One finger frees a drive's lever by pushing this button straight in by 1.8 mm. Measured back from the inner face of the front frame's lip: the lip is 2.7 mm thick, with a window of 9.5 × 10.5 mm, and behind it four corners guide the same outline, which opens by 1° a side, down to a flat steel-backed wall at 11.4 mm. The catch's post, 1.6 mm across, waits with its front at 2.8 mm, 4.4 mm off centre towards the inner side, and must be pushed the full travel. A return spring, 4 mm outside and 3.1 mm inside, stands on the wall 0.7 mm off centre towards the outer side, 12.8 mm long at rest. The button must not come out of the front, and has to survive a 50 N push without loading the catch further. Behind the lip there is 2 mm of room beside the outline, 8.3 mm high. 200,000 are made yearly.

A small sliding part in a colour of its own is an injection moulding; I use red PC-ABS V0. The front is 9.2 × 10.2 mm, which leaves 0.15 mm all round in the window, and stands 0.6 mm proud so that the finger finds it.

Two flanges, 0.8 mm out at the sides, meet the lip from behind and keep the button in. The skirt ends at 2.8 mm, right at the catch's post, so the travel isn't wasted.

From there two legs, above and below, run back to 9.6 mm. They slide in the guiding corners and keep the button from tipping much. They also end 1.8 mm from the wall, so they are the stop: 50 N on 2 × 9.5 × 1.25 mm is 2.1 MPa, and the catch sees no more than its travel.

The inside is hollow with walls of about 1.2 mm, and a 2.8 mm spigot centres the return spring.

The model, in CadQuery:

```python
"""Button. About the middle of the window: x = 0 at the inner face of the frame's lip, where the flanges meet it. +x runs out to the finger, so depths behind the lip are negative; +y runs to the outer side, +z up. Its legs run in the frame's corners and stop on the wall."""

import math

import cadquery as cq

SHEET = 1
BULKHEAD = 101.4
FOIL = 0.1
PANEL_X = BULKHEAD + SHEET
BACK, LIP, FRONT = PANEL_X + FOIL, 113.9, 116.6
EARS_H = 8.5
BUTTON_Y, BUTTON_W, BUTTON_H, BUTTON_PROUD = 29.7, 9.2, 10.2, 0.6
WEB = 104.6
WIRE = 0.5
COIL_R = 2.2
COIL_OUT = COIL_R + WIRE / 2
PIVOT, POST_R, PRESS = (WEB + COIL_OUT, 19.8), 0.8, 1.8  # bell-crank catch
POST = (COIL_OUT + POST_R, 5.5)
SPRING_Y, SPRING_D, SPRING_WIRE, BUTTON_WALL = 30.4, 4, 0.45, 1.25
SPRING_L = FRONT + BUTTON_PROUD - 1.9 - BACK
SKIRT_END, LEG_END = PIVOT[0] + POST[0] + POST_R - LIP, BACK + PRESS - LIP  # of the button


def rounded_rect(width, height, radius):
    return cq.Sketch().rect(width, height).vertices().fillet(radius)


def button_hollow():
    """Open to the rear; behind the skirt it runs out at both sides and leaves two legs."""
    rear = cq.Workplane("YZ", origin=(LEG_END, 0, 0))
    height = BUTTON_H - 2 * BUTTON_WALL + 0.3
    hollow = rear.placeSketch(
        rounded_rect(BUTTON_W - 2 * BUTTON_WALL + 0.3, height, 0.4)
    ).extrude(BACK + SPRING_L - LIP - LEG_END, taper=0.6)
    sides = rear.rect(2 * BUTTON_W, height).extrude(SKIRT_END - LEG_END, taper=0.6)
    return hollow.union(sides)


# the outside tapers by 1 degree from the legs' ends to the face; nominal size at x = 0
spread = -LEG_END * math.tan(math.radians(1))
button = (
    cq.Workplane("YZ", origin=(LEG_END, 0, 0))
    .placeSketch(rounded_rect(BUTTON_W + 2 * spread, BUTTON_H + 2 * spread, 0.6 + spread))
    .extrude(FRONT + BUTTON_PROUD - LIP - LEG_END, taper=1)
    .faces(">X")
    .edges()
    .chamfer(0.25)
)

flanges = cq.Workplane("YZ").rect(BUTTON_W + 1.6, EARS_H - 1).extrude(SKIRT_END)

# spigot of the spring
spigot = (
    cq.Workplane("ZY", origin=(BACK + SPRING_L - LIP, SPRING_Y - BUTTON_Y, 0))
    .circle(SPRING_D / 2 - SPRING_WIRE - 0.15)
    .extrude(6, taper=3)
)

result = button.union(flanges).cut(button_hollow()).union(spigot)
```
